This is the fixed body of a motorized rotary table, and the fixed ring of its cycloidal gear. Stations run from the stand's face, plus toward the output.

- Stand: 165 H7 bore ahead of 0; eight M8 screws on a 180 mm circle from 22.5°. The unit enters from behind.
- Gear: two rows of 72 rollers, 4 × 11.8 mm, pitch radius 64, centred at +5 and −12, on opposite 0.7 mm throws. Each orbit turns them back by one roller. Flank clearance 0.004 mm.
- Bearing ring at +17 and cover at −21.5: spigots 137.01 × 2.5, O-rings 140 × 1.5 (the cover has its own groove), 4 mm dowels at 97.25° and 277.25°.
- Sixteen M5 screws on the dowels' 154 mm circle, from −4°. Every second one is 50 long, must reach +36.5 and hides under the cover.

Torque is 160 N m rated, 800 in an emergency stop; the worst roller presses with 570 N at rated. Oil is filled and vented from outside. We build 300 a year.

Turning back by one roller per orbit takes 73 lobes for 72 rollers. Their form must hold to microns, so I use wear steel that is 450 HB as sold: turned, ground on its seats, and the lobes wire-eroded last, with no quench after them. Their hollows are about 2 mm in radius and 30.7 mm long, and a milling cutter that thin and long would bend by more than the flank clearance.

The flank's hollow clears the rollers by 0.004 mm, and the gap grows to 0.05 at the round tip, which keeps load off the lobe's shoulder when a planet gives. A 1 mm cone at each end leads the rollers in.

The flange is 200 × 16 mm, which leaves 5.5 mm outside the 9 mm mounting holes. At least 5.7 mm of steel stands between the lobes' floors and the tie holes. Eight counterbores, 8 mm deep, put the short screws' heads at −13.5, under the cover.

Two M6 plug holes enter the flange's rim, at the side for air and underneath for oil. Their 3 mm ways slant 9° to open between the roller rows.

CAD program (FreeCAD, mm):

```python
"""Cam housing."""

import math
import FreeCAD as App
import Part
from FreeCAD import Vector

SMALL_EDGE, EDGE, RIM_EDGE = 0.3, 0.5, 1  # chamfers
ROOT_R = 0.5
SLIP = 0.02  # a spigot is this much under its bore
DRILL_POINT = 140
TAP_DRILL = {3: 2.5, 5: 4.2, 6: 5, 12: 10.2}
CLEARANCE = {3: 3.4, 5: 5.5, 6: 6.6, 8: 9}  # ISO 273
COUNTERBORE = {5: 9, 6: 11}
DOWEL_D = 4
DOWEL_DEPTH = 4.5
DOWEL_DRILL = 3.8
DOWEL_DRILL_DEPTH = 5.5
DOWEL_TIGHT = DOWEL_D - SLIP
RATIO = 72
LOBES = RATIO + 1
PITCH_R, THROW = 64, 0.7
ROLLER_D = 4
LOBE_PHASES = (5, 15, 30, 50, 100, 140)  # of the eccentric, between floor and tip: there the arcs meet, which keep within 0.002 of the curve
FLANK_GAP, RELIEF = 0.004, 0.02  # floor and round tip have the relief too: the load fades out on the flank, and the planets may run 10 K warmer than the ring
EASE, EASE_FROM = 0.02, 0.35  # the flank falls away from its hollow toward the tip, so that a planet that gives on its bearings keeps the load off the lobe's shoulder
FLANGE_D, FLANGE_T = 200, 16
BARREL_D, BARREL_L = 165, 17  # the pilot in the stand
MOUNT_PCD, MOUNT_N, MOUNT_AT, MOUNT_M = 180, 8, 22.5, 8
PLUG_M = 6
PLUG_AT = (180, 270)
TIE_PCD, TIE_N, TIE_AT, TIE_M = 154, 16, -4, 5
HOUSING_BACK, LOBE_FRONT, LOBE_BACK = -21.5, 12, -18.7
LOBE_BORE, LOBE_MOUTH_D, LOBE_LEAD_IN = 130, 134.4, 1.2  # the bore that the lobes are cut from, and the cone that leads the rollers in
SPIGOT_D = 137
TIE_SINK = 8
PLUG_THREAD, PLUG_DRILL, OIL_WAY_D, OIL_WAY_L, OIL_WAY_SLANT = 8, 10, 3, 32, 9  # the ways open between the two rows of rollers
ORING_BORE, ORING_CORD, GROOVE_W, GROOVE_DEPTH = 140, 1.5, 2.4, 1.15  # ISO 3601 face groove
GROOVE_D = ORING_BORE + ORING_CORD
ROOT = "root"
HOUSING_OUT = [(BARREL_D - SLIP, BARREL_L, RIM_EDGE), (BARREL_D - SLIP, 0, ROOT), (FLANGE_D, 0, EDGE), (FLANGE_D, -FLANGE_T, EDGE),
               (BARREL_D, -FLANGE_T, ROOT), (BARREL_D, HOUSING_BACK, SMALL_EDGE)]
HOUSING_IN = [(SPIGOT_D, BARREL_L, EDGE), (SPIGOT_D, LOBE_FRONT, ROOT), (LOBE_MOUTH_D, LOBE_FRONT), (LOBE_BORE, LOBE_FRONT - LOBE_LEAD_IN),
              (LOBE_BORE, LOBE_BACK + LOBE_LEAD_IN), (LOBE_MOUTH_D, LOBE_BACK), (SPIGOT_D, LOBE_BACK, ROOT), (SPIGOT_D, HOUSING_BACK, SMALL_EDGE)]


def polar(radius, angle):
    return radius * math.cos(math.radians(angle)), radius * math.sin(math.radians(angle))


def circle_of(diameter, count, start=0):
    return [polar(diameter / 2, start + 360 * k / count) for k in range(count)]


MOUNT_HOLES = circle_of(MOUNT_PCD, MOUNT_N, MOUNT_AT)
TIE_HOLES = circle_of(TIE_PCD, TIE_N, TIE_AT)
RACE_TIES = TIE_HOLES[::2]
RACE_DOWEL, COVER_DOWEL = circle_of(TIE_PCD, 2, TIE_AT + 90 + 180 / TIE_N)


def half_section(outside, bore):
    """The face that a turned piece is revolved from."""
    corners = [*bore, *reversed(outside)]
    points = [Vector(d / 2, 0, z) for d, z, *_ in corners]
    edges, ends = [], []
    for k, (d, z, *edge) in enumerate(corners):
        point = points[k]
        to_last = (points[k - 1] - point).normalize()
        to_next = (points[(k + 1) % len(points)] - point).normalize()
        size = ROOT_R if edge == [ROOT] else edge[0] if edge else 0
        start, end = point + to_last * size, point + to_next * size
        if edge == [ROOT]:
            # the rounded corners are all square
            middle = point + (to_last + to_next) * (ROOT_R * (1 - math.sqrt(0.5)))
            edges.append(Part.Arc(start, middle, end).toShape())
        elif edge:
            edges.append(Part.LineSegment(start, end).toShape())
        ends.append((start, end))
    for (_, end), (start, _) in zip(ends, ends[1:] + ends[:1]):
        edges.append(Part.LineSegment(end, start).toShape())
    return Part.Face(Part.Wire(Part.sortEdges(edges)[0]))


def front(spot, z):
    return App.Placement(Vector(*spot, z), App.Rotation())


def back(spot, z):
    return App.Placement(Vector(*spot, z), App.Rotation(Vector(1, 0, 0), 180))


def side(radius, angle, z):
    """A placement on the side of a round piece; its x runs round the piece."""
    x_dir, z_dir = Vector(*polar(1, angle + 90), 0), Vector(*polar(1, angle), 0)
    return App.Placement(Vector(*polar(radius, angle), z), App.Rotation(x_dir, Vector(0, 0, 1), z_dir, "ZXY"))


def point_length(diameter):
    return diameter / 2 / math.tan(math.radians(DRILL_POINT / 2))


def flat_hole(diameter, depth, lead_in=0):
    hole = Part.makeCylinder(diameter / 2, depth, Vector(0, 0, -depth))
    if lead_in:
        hole = hole.fuse(Part.makeCone(diameter / 2, diameter / 2 + lead_in, lead_in, Vector(0, 0, -lead_in)))
    return hole


def drilled_hole(diameter, depth):
    length = point_length(diameter)
    return flat_hole(diameter, depth).fuse(Part.makeCone(0, diameter / 2, length, Vector(0, 0, -depth - length)))


def tapped_hole(size, thread, drilled):
    return drilled_hole(TAP_DRILL[size], drilled).fuse(flat_hole(size, thread, SMALL_EDGE))


def dowel_hole():
    return drilled_hole(DOWEL_DRILL, DOWEL_DRILL_DEPTH).fuse(flat_hole(DOWEL_TIGHT, DOWEL_DEPTH, SMALL_EDGE))


def through_hole(diameter, spot):
    return Part.makeCylinder(diameter / 2, BARREL_L - HOUSING_BACK, Vector(*spot, HOUSING_BACK))


def o_ring_groove(z, depth):
    base = Vector(0, 0, z - depth)
    outer = Part.makeCylinder((GROOVE_D + GROOVE_W) / 2, depth, base)
    return outer.cut(Part.makeCylinder((GROOVE_D - GROOVE_W) / 2, depth, base))


def lobe_point(phase):
    """The point of the ring that a roller meets, phase degrees of the eccentric after the floor of the valley on X."""
    roller, throw = Vector(*polar(PITCH_R, phase / LOBES), 0), Vector(*polar(THROW, -phase * RATIO / LOBES), 0)
    normal = (roller - throw * RATIO).normalize()
    slant = normal.dot(throw) / THROW  # 1 on the floor, -1 at the tip
    gap = FLANK_GAP + RELIEF * slant**6 + EASE * max(0, EASE_FROM - slant)
    return roller + throw + normal * (ROLLER_D / 2 + gap)


def lobe_arcs():
    """The arcs of one lobe's tip and the valley after it, each as start, middle and end."""
    joints = (LOBE_PHASES[-1] - 360, *(-phase for phase in reversed(LOBE_PHASES)), *LOBE_PHASES)
    return [[lobe_point(phase) for phase in (start, (start + end) / 2, end)] for start, end in zip(joints, joints[1:])]


def cam_outline(z):
    lobe = [Part.Arc(*arc).toShape() for arc in lobe_arcs()]
    edges = [edge.rotated(Vector(0, 0, 0), Vector(0, 0, 1), 360 * k / LOBES) for k in range(LOBES) for edge in lobe]
    return Part.Face(Part.Wire(edges)).translated(Vector(0, 0, z))


PLUG_SEATS = [side(FLANGE_D / 2, angle, -FLANGE_T / 2) for angle in PLUG_AT]
OIL_WAYS = [seat * App.Placement(Vector(0, 0, -PLUG_DRILL / 2), App.Rotation(Vector(1, 0, 0), OIL_WAY_SLANT)) for seat in PLUG_SEATS]

housing = half_section(HOUSING_OUT, HOUSING_IN).revolve(Vector(0, 0, 0), Vector(0, 0, 1), 360)

holes = [through_hole(CLEARANCE[MOUNT_M], spot) for spot in MOUNT_HOLES]
holes += [through_hole(CLEARANCE[TIE_M], spot) for spot in TIE_HOLES]
for spot in RACE_TIES:
    holes.append(flat_hole(COUNTERBORE[TIE_M], TIE_SINK).transformed(back(spot, HOUSING_BACK).toMatrix()))
for place in (front(RACE_DOWEL, BARREL_L), back(COVER_DOWEL, HOUSING_BACK)):
    holes.append(dowel_hole().transformed(place.toMatrix()))
holes.append(o_ring_groove(BARREL_L, GROOVE_DEPTH))
for seat in PLUG_SEATS:
    holes.append(tapped_hole(PLUG_M, PLUG_THREAD, PLUG_DRILL).transformed(seat.toMatrix()))
for way in OIL_WAYS:
    holes.append(flat_hole(OIL_WAY_D, OIL_WAY_L).transformed(way.toMatrix()))
for hole in holes:
    housing = housing.cut(hole)

housing = housing.cut(cam_outline(HOUSING_BACK).extrude(Vector(0, 0, BARREL_L - HOUSING_BACK)))

result = housing
Part.show(result)
```
